An upright 19 mm aluminium pipe on a car's air-conditioning accumulator has to be tied to the body by one M8 bolt, through a piece brazed to the pipe. Taking the axis of the pipe's straight length, carried down to the bolt's height, as datum, the bolt crosses at right angles, 25 mm behind the axis, and clamps a face 7 mm to the left of it; the pipe is straight to within 0.1 mm only from 7 to 40 mm above the bolt. A 100 N hand push may act on the port at the pipe's end, 61 mm above the bolt, or on the accumulator's vessel, along with engine-bay knocks and road salt; the yearly need is 50,000.

The push turns the lug with 100 × 61 = 6.1 N·m, so it needs a broad hold on the pipe and a stiff neck. A strip of 3.2 mm sheet is curved to the pipe's 9.5 mm radius over a quarter turn and ends in a lip that tapers from 6.5 to 1.5 mm. That cradle is 19 mm long and locates the pipe for brazing.

On the other side the strip runs 3.5 mm past the pipe's axis and bends by 90° over a 3.5 mm inside radius, more than its thickness. This brings its face to the bolt's plane, and the hole's centre lies 9 mm from the bend to meet the bolt. The eye is offset along the pipe, because the pipe is already curved at the bolt's height. It is 23 mm wide round a 9 mm hole, which leaves 7 mm of metal.

Aluminium 6061-T4 brazes to the pipe and keeps more strength beside the seam than 3003. At this thickness it wants a bend radius of about 1.5 × 3.2 = 4.8 mm, so the strip is cut and bent in the soft O temper, which bears a radius of one thickness, and is then solution-treated and quenched to T4. A progressive die suits the quantity. The push on the vessel sets the thickness: 2.66 mm sheet would reach about 80 MPa, over the 66 allowed for repeated load, and 3.2 mm brings this down to 80 × (2.66 / 3.2)² = 55 MPa at the same load. The push on the port, estimated at 57 MPa in the thinner sheet, likewise comes to 57 × (2.66 / 3.2)² = 39 MPa. Both figures are still to be tested. A stiffer lug also draws more of the push from the vessel's other mounts, and its load may grow only 66 / 55 = 1.2 times, so the test must cover both pushes.

The part in CadQuery (millimetres):

```python
"""Pipe lug.

x runs down the pipe, y to the left and z forward. The pipe's axis lies at
y = 0, z = 12.7 and the bolt's at x = 26.5, z = -12.5.
"""

import math
import cadquery as cq

PIPE_D = 19
SHEET, BEND_R = 3.2, 3.5
BOLT_HOLE = 9
LUG_W = 19
LUG_LIP = 6.5
EYE_D = 23
EYE_AT = (26.5, 9)
LUG_RUN, LUG_ROOT, LUG_NECK = 3.5, 27, 7  # behind the pipe

EYE_LEFT, EYE_RIGHT, EYE_LOW = EYE_AT[0] - EYE_D / 2, EYE_AT[0] + EYE_D / 2, EYE_AT[1] + EYE_D / 2


def round_corners(body, plane, corners):
    """Rounds each corner (x, y, radius) of a flat leg."""
    for x, y, radius in (c for c in corners if len(c) == 3):
        corner = plane.toWorldCoords((x, y, SHEET / 2)).toTuple()
        body = body.edges(cq.selectors.NearestToPointSelector(corner)).fillet(radius)
    return body


def flat_leg(plane, outline):
    """A sheet leg with its underside on the plane."""
    body = cq.Workplane(plane).polyline([p[:2] for p in outline]).close().extrude(SHEET)
    return round_corners(body, plane, outline)


def quarter_bend(axis_y, axis_z, radius, side, length):
    """A quarter bend about an axis along x; side is the sign of its quadrant in y and z."""
    inner, outer = side * radius, side * (radius + SHEET)
    k = math.sqrt(0.5)
    return (
        cq.Workplane("YZ", origin=(0, axis_y, axis_z))
        .moveTo(0, outer)
        .threePointArc((k * outer, k * outer), (outer, 0))
        .lineTo(inner, 0)
        .threePointArc((k * inner, k * inner), (0, inner))
        .close()
        .extrude(length)
    )


foot = flat_leg(cq.Plane.XY(), [(0, 0), (LUG_W, 0), (LUG_ROOT, LUG_RUN), (0, LUG_RUN)])

# The lip turns forward around the pipe
lip_r = PIPE_D / 2
lip_axis = SHEET + lip_r
lip_bend = quarter_bend(0, lip_axis, lip_r, -1, LUG_W)
lip = flat_leg(
    cq.Plane(origin=(LUG_W, -lip_axis, lip_axis), xDir=(-1, 0, 0), normal=(0, 1, 0)),
    [(0, 0), (LUG_W, 0), (LUG_W, 1.5, 1.2), (1, LUG_LIP, 2)],
)

# The eye turns back, behind the pipe
eye_bend = quarter_bend(LUG_RUN, -BEND_R, BEND_R, 1, LUG_ROOT)
eye_plane = cq.Plane(origin=(0, LUG_RUN + BEND_R, -BEND_R), xDir=(1, 0, 0), normal=(0, 1, 0))
eye = flat_leg(
    eye_plane,
    [
        (0, 0),
        (LUG_ROOT, 0),
        (EYE_RIGHT, 0, EYE_AT[1] - 0.5),
        (EYE_RIGHT, EYE_LOW, EYE_D / 2 - 0.1),
        (EYE_LEFT, EYE_LOW, EYE_D / 2 - 0.1),
        (EYE_LEFT, LUG_NECK, 2),
        (0, LUG_NECK - 2, 2),
    ],
)
eye = eye.cut(cq.Workplane(eye_plane).center(*EYE_AT).circle(BOLT_HOLE / 2).extrude(SHEET))

result = foot.union(lip_bend).union(lip).union(eye_bend).union(eye)
```
